- Each gas branch of a manifold has a purge valve and a vent valve beside it. This tube joins the branch's tee to the line of either valve.
- Datum: the branch's upright axis, at the height of the tee's side outlet.
- Tee outlet: a level weld end, 6.35 outside with 4.6 bore, 15.5 from the datum. It points at the valve's axis.
- The valve's axis is upright, 46 to the left and 20 to the front. Its weld end, of the same size, is 25.6 above the datum on the purge side and 25.6 below it on the vent side.
- Joints are orbital welds; the head needs 12 of straight tube at each end.
- Carries nitrogen and process gas (silane, phosphine, NF3) at up to 10 bar, and vacuum. Helium leakage at most 1e-9 atm cc/s.
- Two for each of eight branches: 3,200 a year.

Purge and vent side ask for the same L, one turned up and one down, so a single piece serves both. Its legs to the corner are 34.7 (the 50.2 between the axes less the tee's 15.5) and 25.6.

It is bent from 316L tube, 6.35 x 0.9, which matches the weld ends. A bend needs two welds. An elbow fitting with a short tube on each side would need four, and every weld is a possible leak.

**Bend radius 12.7, twice the tube's outside.** It leaves 22 and 12.9 of straight end, enough for the weld head. At three times the outside, the short end would keep only 6.5.

The outer wall of the bend thins to about 0.72 (0.9 x 12.7 / 15.9). At 10 bar it bears some 3 MPa (1 x 2.3 / 0.72), so pressure doesn't call for a thicker tube.

The part in CadQuery (millimetres):

```python
"""Branch tube.

z = 0 is the weld at the tee, 15.5 from the brief's datum. z runs level to the valve's axis,
and x along that axis: up on the purge side, down on the vent side.
"""

import math
import cadquery as cq

QUARTER_TUBE = 6.35
QUARTER_WALL = 0.9
GASKET_T = 0.7
SHORT_GLAND, LONG_GLAND = 15, 28
SMALL_VALVE_HALF = 28.5  # from the middle to its beads
LINE_Y = 285  # the process lines
SIDE_Y, SIDE_OFF = 265, 46  # the purge and vent lines before them, and to their left
SIDE_HEADER_OFF, BRANCH_OFF = 106, 245  # from the branch's pressure regulator to the vent header and to the tee; on the purge side a check valve sets tee and tube 31.5 further off
QUARTER_TEE_REACH = 12
STICK_TEE_REACH = 15.5
QUARTER_BEND = 12.7
SMALL_SPAN = SMALL_VALVE_HALF + GASKET_T
SIDE_VALVE_OFF = SIDE_HEADER_OFF + QUARTER_TEE_REACH + LONG_GLAND + SMALL_SPAN
BRANCH_END_OFF = SIDE_VALVE_OFF + SMALL_SPAN + SHORT_GLAND

first = math.hypot(SIDE_OFF, SIDE_Y - LINE_Y) - STICK_TEE_REACH
second = BRANCH_OFF - BRANCH_END_OFF
radius = QUARTER_BEND

path = (
    cq.Workplane("XZ")
    .moveTo(0, 0)
    .lineTo(0, first - radius)
    .tangentArcPoint((radius, radius))
    .lineTo(second, first)
)
tube = (
    cq.Workplane("XY")
    .circle(QUARTER_TUBE / 2)
    .circle(QUARTER_TUBE / 2 - QUARTER_WALL)
    .sweep(path)
)

result = tube
```
